Inner right wing section of a UAV, with the inboard half of a motor nacelle. X aft, Y right, Z up from the chord plane.

- Section E205, from Y 158 (chord 240, leading edge X 285) to Y 322.5 (chord 213, X 296). The next section is glued on there.
- At Z 5.5: sliding spars, 10 at X 350 and 8 at X 420, and a glued 6 mm tube at X 364.
- A 2 mm rib is glued to the root and must be located round both spars.
- Latch boxes 19 wide and 9 deep, at X 311 and X 453, reach out to Y 180.
- A root connector at X 391, Z 7, with screws 33.3 apart along X, floats 0.4.
- Motor mount: a 25.6 mm plug at Y 322.5, Z -8, entering from X 261.5, with a flat foot 13.6 below its axis and M3 screws at X 268. Motor leads run from root to nacelle, under the spars.

Loads: 36 N of lift at Y 400 and 9 N of thrust. Printer bed 220 × 220.

The tubes carry the bending, so the shell can be light: 0.6 skins and webs in carbon-filled PLA. It is printed span upright on the nacelle's parting face. It is 264 long from nacelle to trailing edge, so it is turned 40 degrees to lie across the bed's diagonal.

- Each tube bears in a round bush 8 long at either end of its sleeve. Between them the sleeve is eight-sided and wider, so long bores need not be accurate.
- Bushes stand 1.75 out of the root face round both spars and locate the rib.
- The connector's screws go into corbels that grow from the sleeves at 45 degrees and print without support.
- Under the nacelle's neck a solid chin 3 thick takes the mount's foot, since a thin skin would crush under a screw.
- The lead duct is open in the parting face. Leads are laid in, not threaded, before the next section closes it.

CAD program (CadQuery, mm):

```python
"""Wing inner right."""

import math
import cadquery as cq

SKIN = 0.6  # wing and tail skins and webs, two fine beads
RIB = 1.2  # ribs and bulkheads
EDGE = 1.0  # trailing edges end three beads thick
GLUE = 0.1  # bond line
TUBE_PLAY = 0.2  # on a bore's diameter
SLIDE_PLAY = 0.3  # on the bores that a spar slides through
BUSH_L, SLEEVE_PLAY = 8, 0.4  # a tube bears in a round bush at each end of its sleeve, which between them is eight-sided and a little wider
PIN_D, PIN_L = 2, 8  # ISO 2338 dowels between glued sections
M3_CLEAR = 3.4
PILOT = 1.6
E205 = {1: (0.159, 0.266, 0.198, 0.167, 0.156), -1: (-0.099, -0.042, -0.063, -0.020, -0.061)}
WRAP, STEPS = 2.7, 16  # a section runs from -WRAP, under the trailing edge, round the nose to WRAP
ROOT_Y, ROOT_LE, ROOT_TE = 156, 285, 525
TIP_Y, TIP_LE, TIP_TE = 604, 315, 482
NACELLE_Y = 322.5
ROOT_RIB = 2
BED_TURN = 40  # the inner wing sections lie diagonally on the printer's bed
POD_HALF, WING_START = ROOT_Y - ROOT_RIB, ROOT_Y + ROOT_RIB
SPAR_Z, SPAR_END = 5.5, 0.1  # height of the tubes; the main spar's bore runs so far past the spar's end, which lies in the next section
MAIN_SPAR = (350, 10, 800)  # station, diameter, length
REAR_SPAR = (420, 8, 600)
WING_TUBE = (364, 6, 435)
ROOT_WEBS = ((392, 88), (453, 86))  # station, slope
WING_PIN = (434, NACELLE_Y)
SPIGOT_WALL, SPIGOT_L = 1.2, 1.75  # round each spar, where it locates a root rib
LEAD_AT, LEAD_SLOT = (374.5, 8), (11.5, 6.5)  # where the servo and lamp leads pass the ribs; the slot passes a servo socket
ROOT_PLUG_AT = (391, 7)  # between the spars; it mates as the wing slides home
ROOT_BOSS, ROOT_WEB_Y = (7, 9), 203  # width and depth of the bosses for its screws; the web behind it starts here
DSUB_FLANGE = (12.5, 39.1, 0.8)
DSUB_BACK = (10.7, 27.5, 4.5)
DSUB_SCREWS, DSUB_GAP = (-16.65, 16.65), 6.4  # its screws along the flange; between the mated flanges
DSUB_FLOAT = 0.4  # each half floats so far on its bushes, more than the spars' play, so that only the spars carry the wing
LATCH_STATIONS = (311, 453)
LATCH_L = 48
LATCH_W = 19
LATCH_H = 9
LATCH_PROUD = 0.8
THRUST_Z = -8
MOTOR_X, MOUNT_T, NACELLE_STEP = 258.5, 3, 280
NECK_R, BAY_R, BAY_END = 14.5, 13, 336
INTAKE_X, INTAKE_H = (274.5, 283), 10  # one in each cheek, at the step
NACELLE_ROWS = ((NACELLE_STEP, THRUST_Z, 16), (308, THRUST_Z, 16), (336, THRUST_Z + 0.3, 15.8), (362, -5, 13.5), (388, 0, 9), (408, 4, 4))  # X, Z, radius
MOUNT_SCREW_X = 268
MOUNT_PLUG_L = 12
MOUNT_FOOT = (20, 13.6)  # the plug's flat underside, which is clamped on the chin: width, and depth under the thrust line
CHIN_W, CHIN_T, CHIN_END = 25, 3, 298  # solid under the neck, with a screw in each half
CHIN_DEPTH, CHIN_EASE, CHIN_PLAY = MOUNT_FOOT[1] + CHIN_T, (2, 0.3), 0.5  # its front edge is eased ahead of the washers; play beside the foot
MOUNT_SCREW_Y = 6
MOUNT_PEG = (4, 2)  # the shoulder of the screw on top, which seats on its insert and clamps no plastic
SHELF_X, SHELF_Z, SHELF_T = (289, 321), -17, 1.5  # the motor controller hangs under it, in the slipstream
TROUGH_X, TROUGH_W = (281, 335), 17.4  # open ahead of the shelf for the phases, and behind it for the supply and throttle leads
DUCT_W, DUCT = 7, ((334, -16), (366, -12), (378, -6.5), (384, -1), (384, 2), (369, 2), (369, -2), (365, -5.8), (334, -9))  # takes those leads under the spars
ESC = (28, 14, 6)
TIE_X, TIE = 316.5, (2.5, 1)
ROOT_PLUG_Y = POD_HALF + DSUB_GAP + 2 * DSUB_FLANGE[2]  # sunk in the wing's root


def bernstein(weights, t):
    n = len(weights) - 1
    return sum(w * math.comb(n, i) * t**i * (1 - t) ** (n - i) for i, w in enumerate(weights))


def last_where(holds, low, high):
    for _ in range(36):
        middle = (low + high) / 2
        low, high = (middle, high) if holds(middle) else (low, middle)
    return low


def mix(a, b, share):
    return a + (b - a) * share


def ordinate(weights, f):
    return math.sqrt(f) * (1 - f) * bernstein(weights, f)


def fraction(k):
    return (1 - math.cos(k)) / (1 - math.cos(WRAP))


def wing_point(y, k):
    share = (y - ROOT_Y) / (TIP_Y - ROOT_Y)
    front, back = mix(ROOT_LE, TIP_LE, share), mix(ROOT_TE, TIP_TE, share)
    side, f = (1 if k > 0 else -1), min(fraction(k), 1)
    return cq.Vector(mix(front, back, f), y, (back - front) * ordinate(E205[side], f) + side * f * EDGE / 2)


def outward(y, k):
    along = wing_point(y, k + 0.01) - wing_point(y, k - 0.01)
    return along.cross(wing_point(y + 0.1, k) - wing_point(y - 0.1, k)).normalized()


def skin_row(y, wall):
    """The section at y, drawn in by a wall."""
    last = last_where(lambda k: (wing_point(y, k) - wing_point(y, -k)).Length > 2 * wall + 1.5, 1.5, WRAP) if wall else WRAP
    points = [wing_point(y, k) - outward(y, k) * wall for k in (last * i / STEPS for i in range(-STEPS, STEPS + 1))]
    points = [cq.Vector(p.x, y, p.z) for p in points]
    spline = cq.Edge.makeSpline(points, parameters=[float(i) for i in range(len(points))])
    return cq.Wire.assembleEdges([spline, cq.Edge.makeLine(points[-1], points[0])])


def skin(rows, wall=0.0):
    """The solid lofted through the sections at rows; with a wall, the room inside it."""
    return cq.Workplane(obj=cq.Solid.makeLoft([skin_row(y, wall) for y in rows]))


def block(xs, ys, zs):
    (x0, x1), (y0, y1), (z0, z1) = sorted(xs), sorted(ys), sorted(zs)
    return cq.Solid.makeBox(x1 - x0, y1 - y0, z1 - z0, cq.Vector(x0, y0, z0))


def rod(start, way, d, length):
    return cq.Solid.makeCylinder(d / 2, length, cq.Vector(*start), cq.Vector(*way))


def about(middle, width):
    return middle - width / 2, middle + width / 2


def octagon(x, flats, ys):
    """An eight-sided bar along a tube, between two spanwise places"""
    return (
        cq.Workplane("XZ", origin=(x, ys[1], SPAR_Z))
        .polygon(8, flats / math.cos(math.pi / 8))
        .extrude(ys[1] - ys[0])
    )


def latch_place(x):
    k = last_where(lambda k: wing_point(ROOT_Y, k).x < x, 0, WRAP)
    normal = outward(ROOT_Y, k)
    origin = wing_point(ROOT_Y, k) + normal * LATCH_PROUD
    return cq.Location(cq.Plane(origin, cq.Vector(0, 1, 0), cq.Vector(normal.x, 0, normal.z)))


LATCHES = [latch_place(x) for x in LATCH_STATIONS]


def latch_pocket(floor=0.0):
    return block(about(0, LATCH_L + 2 * GLUE), about(0, LATCH_W + 2 * GLUE), (-LATCH_H - floor, 10))


def latch_pads():
    """The walls round the latch pockets; the rear one reaches the lower skin."""
    pads = []
    for place, depth in zip(LATCHES, (LATCH_H + RIB, 20)):
        half = LATCH_L / 2 + RIB
        pad = (
            cq.Workplane("XZ")
            .polyline([(-half, 3), (-half, -depth), (half, -depth), (half + depth + 4, 3)])
            .close()
            .extrude(LATCH_W / 2 + RIB, both=True)
        )
        pads.append(pad.val().moved(place))
    return pads


def root_pilots():
    return [rod((ROOT_PLUG_AT[0] + x, ROOT_PLUG_Y - 0.5, ROOT_PLUG_AT[1]), (0, 1, 0), PILOT, ROOT_BOSS[1] - 0.5) for x in DSUB_SCREWS]


def spar_spigots():
    """A bush round each spar, which stands out of a root face into its rib; in the wing it flares out of the sleeve"""
    spigots = []
    for x, d, _ in (MAIN_SPAR, REAR_SPAR):
        r = (d + SLIDE_PLAY + 2 * SPIGOT_WALL) / 2
        flare = SPIGOT_WALL - 0.3
        spigots.append(
            cq.Workplane(cq.Plane((x, WING_START, SPAR_Z), (0, -1, 0), (0, 0, 1)))
            .polyline([(-7, 0), (SPIGOT_L, 0), (SPIGOT_L, r - 0.3), (SPIGOT_L - 0.3, r), (-4, r), (-7, r - flare)])
            .close()
            .revolve(360, (0, 0, 0), (1, 0, 0))
        )
    return spigots


def spar_lead_ins():
    """The chamfers at the mouths of the spars' bores"""
    cones = []
    for x, d, _ in (MAIN_SPAR, REAR_SPAR):
        bore = d + SLIDE_PLAY
        wide, narrow = bore + 2 * 0.3 + 0.4, bore - 0.4
        mouth = cq.Vector(x, WING_START - SPIGOT_L - 0.2, SPAR_Z)
        cones.append(cq.Solid.makeCone(wide / 2, narrow / 2, (wide - narrow) / 2, mouth, cq.Vector(0, 1, 0)))
    return cones


def sleeve_webs():
    """Sleeves on upright webs"""
    webs = []
    for x, d, _ in (MAIN_SPAR, WING_TUBE, REAR_SPAR):
        webs.append(octagon(x, d + SLEEVE_PLAY + 2 * SKIN, (0, NACELLE_Y)))
        webs.append(cq.Workplane("XZ", origin=(x, NACELLE_Y, SPAR_Z)).rect(SKIN, 40).extrude(NACELLE_Y))
    return webs


def slanted_web(x, slope, start):
    return (
        cq.Workplane("XZ", origin=(x, NACELLE_Y, SPAR_Z))
        .transformed(rotate=(0, 0, slope))
        .rect(35, SKIN)
        .extrude(NACELLE_Y - start)
    )


def wing_bores():
    spars = [rod((x, 0, SPAR_Z), (0, 1, 0), d + SLIDE_PLAY, length / 2 + end) for (x, d, length), end in ((MAIN_SPAR, SPAR_END), (REAR_SPAR, 0.5))]
    return [*spars, rod((WING_TUBE[0], 0, SPAR_Z), (0, 1, 0), WING_TUBE[1] + TUBE_PLAY, WING_START + WING_TUBE[2] + 0.5)]


def wing_sleeves():
    """The rooms between the bushes of the sleeves; round a glued tube, epoxy fills it"""
    ends = ((MAIN_SPAR, MAIN_SPAR[2] / 2), (REAR_SPAR, REAR_SPAR[2] / 2), (WING_TUBE, WING_START + WING_TUBE[2]))
    return [octagon(tube[0], tube[1] + SLEEVE_PLAY, (WING_START + BUSH_L, min(NACELLE_Y, end) - BUSH_L)) for tube, end in ends]


def pin_boss():
    length = PIN_L / 2 + 1.5
    return (
        cq.Workplane("XY", origin=(*WING_PIN, SPAR_Z))
        .polyline([(0, 0), (2.4, 0), (2.4, -length), (0.2, -length - 3), (0, -length - 3)])
        .close()
        .revolve(360, (0, 0, 0), (0, 1, 0))
    )


def pin_hole():
    x, y = WING_PIN
    return rod((x, y - PIN_L / 2 - 0.5, SPAR_Z), (0, 1, 0), PIN_D + 2 * GLUE, PIN_L + 1)


def lead_hole():
    return (
        cq.Workplane("XY")
        .box(LEAD_SLOT[0], 2 * (RIB + 0.1), LEAD_SLOT[1])
        .edges("|Y")
        .fillet(1.5)
        .translate((LEAD_AT[0], NACELLE_Y, LEAD_AT[1]))
    )


def chin_outline(x, depth, width=CHIN_W):
    """Across the neck, downward from the thrust line."""
    return cq.Sketch().rect(width, depth).vertices().fillet(2).reset().moved(cq.Location(cq.Vector(0, -depth / 2, x)))


def nacelle_chin():
    """Takes the motor mount's foot, and fades into the nacelle"""
    front = MOTOR_X + MOUNT_T
    return (
        cq.Workplane("YZ", origin=(0, NACELLE_Y, THRUST_Z))
        .placeSketch(
            chin_outline(front, CHIN_DEPTH - CHIN_EASE[1]),
            chin_outline(front + CHIN_EASE[0], CHIN_DEPTH),
            chin_outline(NACELLE_STEP - 2, CHIN_DEPTH),
            chin_outline(CHIN_END, 12, 16),
        )
        .loft(ruled=True)
    )


def nacelle_half():
    rows = [cq.Workplane("YZ", origin=(x, NACELLE_Y, z)).circle(r).val() for x, z, r in NACELLE_ROWS]
    return (
        cq.Workplane(obj=cq.Solid.makeLoft(rows))
        .union(rod((MOTOR_X + MOUNT_T, NACELLE_Y, THRUST_Z), (1, 0, 0), 2 * NECK_R, NACELLE_STEP - MOTOR_X))
        .union(nacelle_chin())
        .intersect(cq.Workplane(obj=block((MOTOR_X - 10, 420), (NACELLE_Y - 40, NACELLE_Y), (-50, 50))))
    )


def nacelle_bay():
    inboard = NACELLE_Y - ESC[1] / 2 + GLUE, NACELLE_Y - TROUGH_W / 2
    return (
        cq.Workplane(obj=rod((MOTOR_X, NACELLE_Y, THRUST_Z), (1, 0, 0), 2 * BAY_R, BAY_END - MOTOR_X))
        .cut(block(SHELF_X, about(NACELLE_Y, 40), (-40, SHELF_Z + SHELF_T)))
        .union(block(TROUGH_X, about(NACELLE_Y, TROUGH_W), (-40, SHELF_Z)))
        .union(block(about(TIE_X, TIE[0] + 1), inboard, (-40, THRUST_Z)))
        .union(block(INTAKE_X, about(NACELLE_Y, 2 * NECK_R - 0.6), about(THRUST_Z, INTAKE_H)))
        .union(block((INTAKE_X[0], NACELLE_STEP), about(NACELLE_Y, 40), about(THRUST_Z, INTAKE_H)))
        .union(block((MOTOR_X, MOTOR_X + MOUNT_T + MOUNT_PLUG_L + 0.5), about(NACELLE_Y, MOUNT_FOOT[0] + CHIN_PLAY), (THRUST_Z - MOUNT_FOOT[1], THRUST_Z)))
        .union(rod((MOUNT_SCREW_X, NACELLE_Y - MOUNT_SCREW_Y, THRUST_Z), (0, 0, -1), M3_CLEAR, 20))
        .union(rod((MOUNT_SCREW_X, NACELLE_Y, THRUST_Z), (0, 0, 1), MOUNT_PEG[0] + TUBE_PLAY, 20))
    )


def nacelle_duct():
    """Open in the parting face, so that the leads are laid in before the next section covers it"""
    return cq.Workplane("XZ", origin=(0, NACELLE_Y + 1, 0)).polyline(DUCT).close().extrude(DUCT_W + 1)


def root_corbels():
    """They grow out of the tubes' sleeves at 45 degrees, and carry the root plug"""
    (height, depth), face = ROOT_BOSS, ROOT_PLUG_Y
    corbels = []
    for web, way in ((WING_TUBE[0], -1), (REAR_SPAR[0], 1)):
        edge = ROOT_PLUG_AT[0] + way * (DSUB_BACK[1] / 2 + DSUB_FLOAT + GLUE)
        corbels.append(
            cq.Workplane("XY", origin=(0, 0, ROOT_PLUG_AT[1]))
            .polyline([(web, face), (edge, face), (edge, face + depth), (web, face + depth + abs(web - edge))])
            .close()
            .extrude(height / 2, both=True)
        )
    return corbels


def cut_all(body, tools):
    for tool in tools:
        body = body.cut(tool)
    return body


def make_wing_inner_right():
    cells = cut_all(
        skin((WING_START - 1, NACELLE_Y - RIB), SKIN),
        [
            *sleeve_webs(),
            slanted_web(*ROOT_WEBS[1], 0),
            slanted_web(*ROOT_WEBS[0], ROOT_WEB_Y),
            *latch_pads(),
            pin_boss(),
            *root_corbels(),
        ],
    )
    wing = skin((WING_START, NACELLE_Y)).union(nacelle_half()).cut(cells)
    for spigot in spar_spigots():
        wing = wing.union(spigot)
    wing = cut_all(wing, [*wing_bores(), nacelle_bay(), lead_hole(), pin_hole()])
    wing = cut_all(wing, [*spar_lead_ins(), nacelle_duct(), *root_pilots(), *wing_sleeves()])
    wing = cut_all(wing, [latch_pocket(GLUE).moved(place) for place in LATCHES])
    return wing.rotate((0, 0, 0), (0, 1, 0), BED_TURN)


result = make_wing_inner_right()
```
